The mast of our indoor robot stands on steel tubes, 40 × 25 mm with 2 mm walls (36 × 21 mm inside). A 2 mm side plate braces each outer tube, against its 25 mm wide wall. Two M4 × 10 screws hold it, on the wall's centre line, 12 and 80 mm above the tube's foot. They need something to screw into inside the tube.

Both ends of the tube are closed by welding, so nobody can reach in afterwards. The mast is then powder coated. The side plate may come off for repairs, and the threads must survive that. When someone leans on the mast with 100 N, each screw sees up to 460 N across its axis. Two tubes per robot make 2,000 of your part a year.

Loose nuts are out, since the tube is closed for good, and the 2 mm wall alone would hold fewer than three turns of an M4 thread. A bar welded inside the wall gives both screws a lasting thread. S235 welds readily to the tube.

It is 5 mm thick, which is 1.25 times the thread's diameter. The 10 mm screw spends 4 mm in side plate and wall, so its last 6 mm fill the whole thread. The bar is 16 mm wide in a 21 mm space, which leaves 2.5 mm at each side for the weld. A torch reaches in only at the tube's open foot, so the bar is welded there, before the foot is closed, while a screw in the upper thread holds it to the wall. It is 92 mm long with its threads 12 mm from each end. Set level with the tube's foot it puts them at 12 and 80 mm, and it fits either way up.

The blank is laser cut and tapped in a jig. The threads are masked before the mast is coated.

The part in CadQuery (millimetres):

```python
"""Nut bar."""

import cadquery as cq

SHELF_Z = 355
FOOT_T = 4
NUT_BAR = (16, 92, 5)
FRAME_Z = SHELF_Z + FOOT_T
GUSSET_SCREW_Z = (371, 439)

NUT_BAR_THREADS = [(0, z - FRAME_Z - NUT_BAR[1] / 2) for z in GUSSET_SCREW_Z]


def make_nut_bar():
    """Welded inside an outer tube's foot, for the side plate's screws; from the middle of its inner face, with y up the tube and z toward the wall"""
    return (
        cq.Workplane("XY")
        .box(*NUT_BAR, centered=(True, True, False))
        .edges("|Z")
        .fillet(1)
        .faces(">Z")
        .workplane(origin=(0, 0, NUT_BAR[2]))
        .pushPoints(NUT_BAR_THREADS)
        .hole(4)
    )


result = make_nut_bar()
```
